We need a support for one corner of a mower's sheet-steel end cover. It reaches inward from the frame's side plate and gives the cover's M8 bolt something to hold.

Take the plate's inner face as datum. The bolt's axis crosses the cover's underside 99.8 mm from it, measured square to the plate. The cover slopes there: below it, its underside and the plate's face make 113.2°. The bolt stands square to the cover. It is 10 mm long under its head, and the cover is 2 mm thick.

When someone leans on the cover, this point takes 250 N square to the sheet. Rain and wash water reach it. There are two on each machine, so 400 a year; one shape should serve left and right.

A flat strip with one bend does this: the arm lies under the cover and the foot lies flat on the plate for welding. The bend is 66.8°, which turns the arm from the cover's slope to the upright plate.

I cut it by laser from 8 mm S235, 26 mm wide. The thickness comes from the bolt: 10 mm less the 2 mm cover leaves 8 mm, so a tapped M8 hole uses all of it and no nut is needed where nobody can reach.

The arm is 106 mm from bolt to bend. There 250 N makes 26.5 N·m, and 26 x 8²/6 = 277 mm³ gives 96 MPa, well under yield.

The foot runs 45 mm down from the bend's corner, measured on the strip's mid-line. The bend's 20 mm outer radius takes up the top of that, so 34 mm lies flat on the plate for the weld. The inner end stops 14 mm past the bolt, with 4 mm corner radii. The strip is symmetrical about its length, so it fits both sides. Bare S235 would rust in the wet, so it is painted with the frame once it is welded on, with the tapped hole plugged.

The model, in CadQuery:

```python
"""Tab under the end cover's sloping corner; the foot is bent down to lie on the side plate.

Drawn with its arm level: z = 0 is the arm's underside on the bolt's axis, z runs up square to the cover, and x runs away from the side plate."""

import math
import cadquery as cq

SKIN = 2  # sheet of all covers
BODY_HALF = 370
FACET_FALL, FACET_RISE = 25, 23.5  # the cover's slopes here, in degrees: down towards the side plate, and up along the machine
FACET_BOLT_X = 261
PLATE = 8
FRAME_HALF = BODY_HALF - SKIN  # outer faces of the side plates
FRAME_IN = FRAME_HALF - PLATE
TAB_W = 26
FACET_TAB_TIP, FACET_TAB_FOOT, FACET_TAB_BEND = 14, 45, 12


def tan(degrees):
    return math.tan(math.radians(degrees))


def sin(degrees):
    return math.sin(math.radians(degrees))


def cos(degrees):
    return math.cos(math.radians(degrees))


dip = math.degrees(math.atan(tan(FACET_FALL) * cos(FACET_RISE)))
knee = (FRAME_IN - PLATE / 2 - FACET_BOLT_X + (SKIN + PLATE / 2) * sin(dip)) / cos(dip)
toe = (-knee - FACET_TAB_FOOT * sin(dip), PLATE / 2 - FACET_TAB_FOOT * cos(dip))

# half the sheet's thickness, square to the foot and along the arm at the knee's mitre
across = (PLATE / 2 * cos(dip), -PLATE / 2 * sin(dip))
mitre = PLATE / 2 * cos(dip) / (1 + sin(dip))
inner, outer = (-knee + mitre, 0), (-knee - mitre, PLATE)

tab = (
    cq.Workplane("XZ")
    .polyline([
        (FACET_TAB_TIP, 0),
        inner,
        (toe[0] + across[0], toe[1] + across[1]),
        (toe[0] - across[0], toe[1] - across[1]),
        outer,
        (FACET_TAB_TIP, PLATE),
    ])
    .close()
    .extrude(TAB_W / 2, both=True)
)
# the bend
tab = tab.edges(cq.selectors.NearestToPointSelector((inner[0], 0, inner[1]))).fillet(FACET_TAB_BEND)
tab = tab.edges(cq.selectors.NearestToPointSelector((outer[0], 0, outer[1]))).fillet(FACET_TAB_BEND + PLATE)
# the tip's corners and the bolt's hole
tab = tab.faces(">X").edges("|Z").fillet(4)
tab = tab.faces(">Z").workplane(origin=(0, 0, PLATE)).hole(8)

result = tab
```
